- Covers a satellite antenna with a compass at the tail of a drone.
- Datum: the antenna's axis, z up; mm.
- It stands on a round plastic seat, 72 across, whose rim is at z = -1.
- The antenna under it is 46 across up to z = -2; above that a 25 × 25 block reaches z = 3.
- Two 2.2 mm stainless steel tapping screws come up through the seat at (0, ±29) and reach z = 3.5.
- Satellite signals come from above and from low angles and must pass; nothing magnetic near the compass.
- Rain and sun, propeller wind, the odd knock in transport.
- 40 a year.

Signals have to pass and the compass must not be disturbed, which rules out metal. PA12 passes both tests, and at 40 a year sintering saves the mould. The cap is printed flat.

Its roof is 2 mm thick with its underside at z = 5, so 2 mm of air remain over the antenna's block. The inside is 50 mm across, so no part of the ring stands over the 46 mm antenna below it.

Outside it matches the seat's 72 mm. From z = 1.5 the side slopes in to a flat top of 56 mm at z = 7, so water runs off and there is no high edge to catch.

Between bore and outside the ring is 11 mm wide. That gives the two screws solid material: 1.7 mm pilot holes, 5.5 mm deep, which end 1.2 mm under the sloping skin. No screw comes through the top, where rain would follow it. The screws are the only metal in the joint and stand 29 mm from the antenna's axis, so they must be austenitic stainless steel A4, which is all but non-magnetic; A2 turns slightly magnetic when a screw is cold-formed from it, and common hardened tapping screws would disturb the compass.

The model, in FreeCAD:

```python
"""Antenna cap."""

import FreeCAD as App
import Part
from FreeCAD import Vector

PUCK_D = 72
PUCK_TOP_D = 56
PUCK_Z = (-1, 1.5, 7)
PUCK_SCREW = 29
PILOT = {2.2: 1.7, 2.9: 2.3}
Z = Vector(0, 0, 1)


def rods(starts, way, d, length):
    """Bosses or holes of one size, each from its start along way."""
    return [Part.makeCylinder(d / 2, length, Vector(*p), way) for p in starts]


low, shoulder, top = PUCK_Z
rim = Part.makeCylinder(PUCK_D / 2, shoulder - low, Vector(0, 0, low))
crown = Part.makeCone(PUCK_D / 2, PUCK_TOP_D / 2, top - shoulder, Vector(0, 0, shoulder))
hollow = Part.makeCylinder(25, top - 2 - low, Vector(0, 0, low))

cap = rim.fuse(crown).cut(hollow)
cap = cap.cut(rods([(0, sy * PUCK_SCREW, low) for sy in (1, -1)], Z, PILOT[2.2], 5.5))

result = cap.removeSplitter()
Part.show(result)
```
